One of these covers each end face of a motor's stator stack and guides the coils while they are wound, 8,000 a year. From the axis outwards, in mm: a potting mandrel takes up the middle to a diameter of 54.3 (at the motor's front end it widens to 56 at 7.5 from the stack), 18 teeth 4.5 wide stand between slots that end in a flat at 41.8, 10.2 wide, and the housing round the part is bored 88 or wider; the slots' liners stand 2 out of the stack. Wire of 0.75, or 0.815 over its enamel, is drawn tight round each tooth by needle and must stay between 29.8 and 41 from the axis, at up to 155 °C and 325 V.

The part must insulate, stay stiff under tight wire and stand 155 °C, so it is moulded in PPS-GF40. It lies flat in the die, and all its walls lean for release.

A ring 2.8 mm thick covers the stack's face, with 18 openings that follow the slots. The liners' 2 mm cuffs end inside these openings, so no iron shows beside the turns; the tips of the teeth stay bare, on the rotor's side of the lips, and so does the stack's narrow rim outside the ring. The bridges over the teeth are 4.4 mm wide, a little narrower than the iron, which leaves the liner room.

The two edges that the wire bends over are rounded to 1 mm. The enamel then stretches by 0.815/(2 + 0.815) = 29%; a sharp edge would strain it far more. On the inside, lips 5 mm high stop the turns from slipping toward the rotor. On the outside stands a closed fence, 6.5 mm high. A plain round one that clears the openings would have its inner face 84.4/2 = 42.2 mm from the axis: a turn could slip 1.2 mm past the limit of 41, to where the edges are no longer rounded. So the fence is thicker, and the openings run up through it, which leaves it reaching in over each bridge to 82.12/2 = 41.06 mm at its foot. A straight wire rests on the two ends of this hollow face, 4.4 mm apart, and so stops at √(41.06² - 2.2²) = 41.0 mm. The 87.4 mm outside clears the housing.

CAD program (CadQuery, mm):

```python
"""End insulator. Covers the stack's end face; the lips keep the turns from the rotor, and the fence holds them within COIL_TO."""

import math
import cadquery as cq

SLOTS = 18
STATOR_BORE = 54
TOOTH_W = 4.5
SLOT_BOTTOM = 41.8
SLOT_CORNER_R = 0.8
HALF_PITCH = 180 / SLOTS
COIL_FROM, COIL_TO, COIL_CORNER_R = 29.8, 41, 1
INSULATOR_OD, INSULATOR_T, INSULATOR_PLAY = 87.4, 2.8, 0.05
LIP_T, LIP_H, FENCE_D, FENCE_T, FENCE_H = 1.6, 5, 82.12, 2.44, 6.5  # over a tooth, a straight wire meets the fence at COIL_TO


def polar(radius, angle):
    return radius * math.cos(math.radians(angle)), radius * math.sin(math.radians(angle))


def slope(length, angle):
    return length * math.tan(math.radians(angle))


def half_section(*corners):
    return cq.Workplane("XZ").polyline([(d / 2, z) for d, z in corners]).close()


def beside_tooth(along, off):
    """The point that lies along a tooth and off its middle, seen from the slot on the x axis."""
    (x, y), (dx, dy) = polar(along, HALF_PITCH), polar(off, HALF_PITCH - 90)
    return x + dx, y + dy


def around(tool, start):
    """The tool, once per slot, from the start angle on."""
    return cq.Workplane("XY").polarArray(0, start, 360, SLOTS).eachpoint(lambda loc: tool.val().moved(loc))


SLOT_HALF_W = slope(SLOT_BOTTOM, HALF_PITCH) - TOOTH_W / 2 / math.cos(math.radians(HALF_PITCH))

lip_d, inner_d, outer_d = 2 * COIL_FROM - 0.1, 2 * (COIL_FROM - LIP_T), FENCE_D + 2 * FENCE_T
side = [beside_tooth(STATOR_BORE / 2, TOOTH_W / 2 - INSULATOR_PLAY), (SLOT_BOTTOM + INSULATOR_PLAY, SLOT_HALF_W + INSULATOR_PLAY)]

insulator = half_section(
    (inner_d, 0), (INSULATOR_OD, 0), (INSULATOR_OD - 0.1, INSULATOR_T), (outer_d, INSULATOR_T), (outer_d - 0.15, FENCE_H), (FENCE_D + 0.15, FENCE_H),
    (FENCE_D, INSULATOR_T), (lip_d, INSULATOR_T), (lip_d - 0.1, LIP_H), (inner_d + 0.2, LIP_H)).revolve(360, (0, 0), (0, 1))

outline = [(x, -y) for x, y in side] + side[::-1]
slot = (
    cq.Workplane("XY")
    .placeSketch(cq.Sketch().polygon(outline + outline[:1]).vertices(">X").fillet(SLOT_CORNER_R))
    .extrude(FENCE_H + 0.5, taper=-0.7)  # up through the fence, which reaches in over the teeth only
)
insulator = insulator.cut(around(slot, HALF_PITCH))

# the two edges of a tooth that the wire is drawn over are rounded
half_w = TOOTH_W / 2 - INSULATOR_PLAY
arc_x, arc_y = polar(COIL_CORNER_R, 45)
edges = (
    cq.Workplane("YZ", origin=(COIL_TO, 0, INSULATOR_T))
    .moveTo(half_w - COIL_CORNER_R, 0)
    .threePointArc((half_w - COIL_CORNER_R + arc_x, arc_y - COIL_CORNER_R), (half_w, -COIL_CORNER_R))
    .lineTo(TOOTH_W / 2, -COIL_CORNER_R)
    .lineTo(TOOTH_W / 2, 0)
    .close()
    .extrude(-COIL_TO / 2)
    .mirror("XZ", union=True)
    .cut(cq.Workplane("XY").circle(lip_d / 2).extrude(LIP_H, both=True))
)
insulator = insulator.cut(around(edges, 0))

result = insulator
```
